The blind end of an air cylinder needs a removable, airtight closure that also serves as the piston's end stop. All depths are from the body's rear face.

- It sits in a 52 mm H8 seat that ends in a step at 9.5 mm.
- A 2 mm circlip retains it, with its inner face at 5.0 mm. The lugs leave a 41.6 mm circle free when seated, and 38.6 mm while the circlip is squeezed for fitting.
- A 49 x 1.5 mm O-ring seals it. Air enters the bore from 9.0 mm depth on, so the seal must lie nearer the rear face.
- A rubber ring on the piston, 30 to 39.4 mm across, lands on it at 9.3 mm depth with up to 5.9 kN.
- Proof pressure is 1.5 MPa, which gives 3.2 kN.
- The body's rear face must still seat flat on a plate.
- Yearly need: 5,000.

Between circlip and strike face there is room for a 4.3 mm flange, with 0.2 mm of play toward the step. The blow lands well inside the circlip's support, so the disc bends. Inside the circlip there is free depth, and I use it for a 35 mm boss, 3.5 mm high. The middle is then 7.8 mm thick and still 1.5 mm below the body's face.

Bending gathers where the boss meets the flange. A 2.5 mm radius there spreads it and ends at 40 mm, clear of the seated lugs.

The cover is turned from 6061-T6 bar and anodised. Inner face, 51.94 mm rim and O-ring groove come from one chucking. The groove is 49.7 mm across and 2 mm wide, starts 1 mm from the inner face and squeezes the cord by 23 %.

CAD program (FreeCAD, mm):

```python
"""Rear cover. Shuts the bore's rear end; the inner face lies on z = 0, the boss points to +z."""

import math

import FreeCAD as App
import Part
from FreeCAD import Vector

EDGE = 0.3  # edge break
COVER_D = 51.94
FLANGE_T = 4.3  # leaves 0.2 of end play between step and circlip, and 0.08 at the limits
ORING_GROOVE_D = 49.7  # stretches a 49 ring by 1.4 % and squeezes its cord by 23 %
ORING_GROOVE_WIDTH = 2
ORING_LAND = 1  # from the flange's inner face
BOSS_D = 35
BOSS_ROOT_R = 2.5  # the flange bends here at each end blow; the circlip's lugs still pass over it
REAR_BOSS_HEIGHT = 3.5
REAR_BOSS_CHAMFER = 0.5

cover_r = COVER_D / 2
groove_r = ORING_GROOVE_D / 2
boss_r = BOSS_D / 2
top = FLANGE_T + REAR_BOSS_HEIGHT

# Half section in the XZ plane, from the axis over the boss and down the rim
boss = Part.makePolygon([
    Vector(0, 0, 0),
    Vector(0, 0, top),
    Vector(boss_r - REAR_BOSS_CHAMFER, 0, top),
    Vector(boss_r, 0, top - REAR_BOSS_CHAMFER),
    Vector(boss_r, 0, FLANGE_T + BOSS_ROOT_R),
])
root_mid = BOSS_ROOT_R * (1 - math.sqrt(0.5))
root = Part.Arc(
    Vector(boss_r, 0, FLANGE_T + BOSS_ROOT_R),
    Vector(boss_r + root_mid, 0, FLANGE_T + root_mid),
    Vector(boss_r + BOSS_ROOT_R, 0, FLANGE_T),
).toShape()
flange = Part.makePolygon([
    Vector(boss_r + BOSS_ROOT_R, 0, FLANGE_T),
    Vector(cover_r - EDGE, 0, FLANGE_T),
    Vector(cover_r, 0, FLANGE_T - EDGE),
    Vector(cover_r, 0, ORING_LAND + ORING_GROOVE_WIDTH),
    Vector(groove_r, 0, ORING_LAND + ORING_GROOVE_WIDTH),
    Vector(groove_r, 0, ORING_LAND),
    Vector(cover_r, 0, ORING_LAND),
    Vector(cover_r, 0, EDGE),
    Vector(cover_r - EDGE, 0, 0),
    Vector(0, 0, 0),
])
section = Part.Face(Part.Wire(boss.Edges + [root] + flange.Edges))

cover = section.revolve(Vector(0, 0, 0), Vector(0, 0, 1), 360)

result = cover
Part.show(result)
```
